This part carries a turning fabric table on a fixed upright spindle. Take its lower end as z = 0.

- Bearings: two sealed 6210 (50 x 90 x 20), one from z = 0 to 20, the other from 60 to 80. Their inner rings sit on the spindle; this part turns with the outer rings.
- Above: a belt pulley that carries the table sits on the top end at z = 85.5. It has a skirt bored 113.1, reaching 12 down, and six M6 screws on a 102 mm circle.
- Load: about 100 kg of table and fabric, a tipping moment up to 400 N m, and about 720 N of belt pull near z = 83.
- Speed: 56 rpm, indoors, with lint.

The spindle is 60 across below the bearings and 50 through them. We build 30 machines a year, one in each.

The tipping moment becomes 400/0.06 = 6.7 kN at each bearing, so what counts is two seats in line and a stiff wall between them. I turn the hub from 6061 bar, 113.0 mm outside, which also centres the pulley's skirt with 0.1 mm of play.

Both seats are bored 89.98. The outer rings turn against a belt pull that stays put, so a loose ring would creep; 0.02 mm of interference holds it. Between the seats the bore drops to 82, leaving a 4 mm shoulder for each ring. The seats face opposite ends, so the hub is bored from both, and the second chucking must be set true to the first.

The wall at the top seat is 11.5 mm. The screw circle runs down its middle, with six M6 threads 14 mm deep. That is over two diameters, which suits aluminium.

CAD program (FreeCAD, mm):

```python
"""Hub."""

import math
import FreeCAD as App
import Part
from FreeCAD import Vector

T19 = 19.05
T25 = 25.4
EDGE = 0.5  # lead-in on turned corners
RING_PRESS = 0.02
PITCH = {3: 0.5, 4: 0.7, 5: 0.8, 6: 1, 8: 1.25, 10: 1.5, 12: 1.75}
BEARINGS = {"608": (8, 22, 7), "698": (8, 19, 6), "6002": (15, 32, 9), "3002": (15, 32, 13), "6005": (25, 47, 12), "6210": (50, 90, 20)}
DECK_T = 12
DECK_Z = 245
TABLE_Z = DECK_Z - DECK_T - T25
HUB_Z = 103
HUB_D = 114.3
HUB_BOLT_R = 51
UPPER_SEAT_Z = 163


def polar(r, angle):
    return (r * math.cos(math.radians(angle)), r * math.sin(math.radians(angle)))


def ring_of(r, count, start=0):
    return [polar(r, start + 360 * k / count) for k in range(count)]


def level(spots, z):
    return [Vector(u, v, z) for u, v in spots]


def drill(shape, spots, d, depth):
    """Holes straight down from the spots."""
    return shape.cut([Part.makeCylinder(d / 2, depth, p - Vector(0, 0, depth)) for p in spots])


def tap(shape, spots, m, depth):
    """Blind threads, with the core hole two pitches deeper."""
    shape = drill(shape, spots, m, depth)
    return drill(shape, spots, round(m - PITCH[m], 1), depth + 2 * PITCH[m])


def turn(profile, edge=EDGE):
    """Revolves (diameter, z) corners, given anticlockwise, about z; square outer corners get a lead-in."""
    corners, broken = [Vector(d / 2, 0, z) for d, z in profile], []
    for before, corner, after in zip(corners[-1:] + corners, corners, corners[1:] + corners[:1]):
        into, out = corner - before, after - corner
        shortest = min(into.Length, out.Length)
        into.normalize()
        out.normalize()
        if edge and corner.x > 0 and out.cross(into).y > 0.99 and shortest > 2.4 * edge:
            broken += [corner - into * edge, corner + out * edge]
        else:
            broken.append(corner)
    section = Part.Face(Part.makePolygon(broken + broken[:1]))
    return section.revolve(Vector(0, 0, 0), Vector(0, 0, 1), 360)


seat, top = UPPER_SEAT_Z - HUB_Z, TABLE_Z - T19 - HUB_Z
bore = BEARINGS["6210"][1] - RING_PRESS
hub = turn([(bore, 0), (HUB_D - 1.3, 0), (HUB_D - 1.3, top), (bore, top), (bore, seat), (82, seat), (82, 20), (bore, 20)])
hub = tap(hub, level(ring_of(HUB_BOLT_R, 6), top), 6, 14)

result = hub
Part.show(result)
```
